- Covers the air inlet under a motor drive, ahead of its main fan. It comes down with the fan unit when that is changed.
- Datum: middle of the fan plate's front face, at the height of its rivet holes; y forward.
- Fan plate: holes for 4.8 mm rivets at x ±56 and ±168.
- Room: x ±210 on its way in from below; a steel plate at y 100.5.
- Air: 860 m³/h upward, dusty, through at least 16,000 mm².
- A finger 12 across and 80 long must not reach the fan, whose opening is in the plane y = 0.
- The fixed supply cable hangs at x 84, y 90, and stays behind when the unit is lowered.
- The motor's own lead comes down at x 186, y 24.5 through a 20 mm grommet. Its plug is tied up at x 162, y 82.5.
- Yearly number: 2,000.

Air must get in and fingers must not. The grille is 1.5 mm galvanised sheet with two rows of slots, 10 x 38 mm, which a 12 mm finger can't enter. Sixty slots give 60 x 380 = 22,800 mm², so the air passes at 0.239 / 0.0228 = 10.5 m/s.

All slots and holes are laser-cut in one go, and two bends finish the piece. The rear flange, 25 mm high, takes the rivets. The front lip, 13 mm high, stiffens the long free edge.

A notch of 24 x 12 mm is open toward the front, so the grille can drop away from the fixed cable without anything being cut or threaded out. It is wider than a finger, but its rear edge lies 82 mm ahead of the fan's opening, beyond a finger's reach.

Slots are left out round the grommet's hole and beside the notch. One more is replaced by two small slots for the cable tie that holds the plug.

The part in CadQuery (millimetres):

```python
"""Inlet grille, drawn where it sits in the drive.

The brief's datum is at (0, -127.5, 60) here. x and z run the same way, but y runs backward.
"""

import cadquery as cq


def grid(us, vs):
    return [(u, v) for v in vs for u in us]


def row(count, pitch, middle=0):
    return [middle + (k - (count - 1) / 2) * pitch for k in range(count)]


THIN = 1.5
SHEET = 2
RIVET_HOLE = 4.9
GROMMET_HOLE = 20
TIE_SLOT = (3, 6)
TIE_SLOT_PITCH = 7
GROOVE_REAR = -232
BAY_REAR = GROOVE_REAR + SHEET
DECK_Y = -130
FAN_WALL_Y = DECK_Y + 2.5
FAN_FLOOR_Z = 45
FAN_HALF = 209.5
INLET_TOP, INLET_RIVETS = 70, grid(row(4, 112), [60])
INLET_SLOT, INLET_WEB, INLET_SLOTS = (10, 38), 2, (34, 2)
INLET_GROMMET = [(186, -152)]
FEED_X, FEED_NOTCH = 84, (24, 12)  # the fan's feed passes the inlet grille here
FAN_PLUG_TIE = (162, -210)  # the plug is held by the fan's own lead, which leaves with the unit

front = BAY_REAR + 8
xs, ys = (row(count, size + INLET_WEB, middle) for count, size, middle in zip(INLET_SLOTS, INLET_SLOT, (0, (front + FAN_WALL_Y) / 2)))
(lead_x, _), (first, second) = INLET_GROMMET[0], ys
slots = [(x, y) for y, kept in ((first, FEED_X), (second, lead_x)) for x in xs if abs(x - kept) > GROMMET_HOLE and (x, y) != (FAN_PLUG_TIE[0], first)]
tie_slots = grid([FAN_PLUG_TIE[0]], row(2, TIE_SLOT_PITCH, FAN_PLUG_TIE[1]))

# The bent sheet: a low lip in front, the floor and the riveted flange
part = (
    cq.Workplane("YZ")
    .polyline([
        (front, FAN_FLOOR_Z + 13),
        (front, FAN_FLOOR_Z),
        (FAN_WALL_Y, FAN_FLOOR_Z),
        (FAN_WALL_Y, INLET_TOP),
        (FAN_WALL_Y - THIN, INLET_TOP),
        (FAN_WALL_Y - THIN, FAN_FLOOR_Z + THIN),
        (front + THIN, FAN_FLOOR_Z + THIN),
        (front + THIN, FAN_FLOOR_Z + 13),
    ])
    .close()
    .extrude(FAN_HALF, both=True)
    .edges("|X and >>Z[1]").fillet(THIN)
    .edges("|X and <Z").fillet(2 * THIN)
)

# Air slots, tie slots and grommet hole in the floor
floor = cq.Workplane("XY", origin=(0, 0, FAN_FLOOR_Z))
part = (
    part
    .copyWorkplane(floor).pushPoints(slots).rect(*INLET_SLOT).cutBlind(THIN)
    .copyWorkplane(floor).pushPoints(tie_slots).rect(TIE_SLOT[1], TIE_SLOT[0]).cutBlind(THIN)
    .copyWorkplane(floor).pushPoints(INLET_GROMMET).circle(GROMMET_HOLE / 2).cutBlind(THIN)
)

# Notch for the feed, through the lip and the floor
notch = (
    cq.Workplane("XY", origin=(FEED_X, front, FAN_FLOOR_Z))
    .rect(FEED_NOTCH[0], 2 * FEED_NOTCH[1])
    .extrude(INLET_TOP - FAN_FLOOR_Z)
    .edges("|Z").fillet(4)
)
part = part.cut(notch)

# Rivet holes in the flange
rivets = (
    cq.Workplane("XZ", origin=(0, FAN_WALL_Y, 0))
    .pushPoints(INLET_RIVETS)
    .circle(RIVET_HOLE / 2)
    .extrude(THIN)
)

result = part.cut(rivets)
```
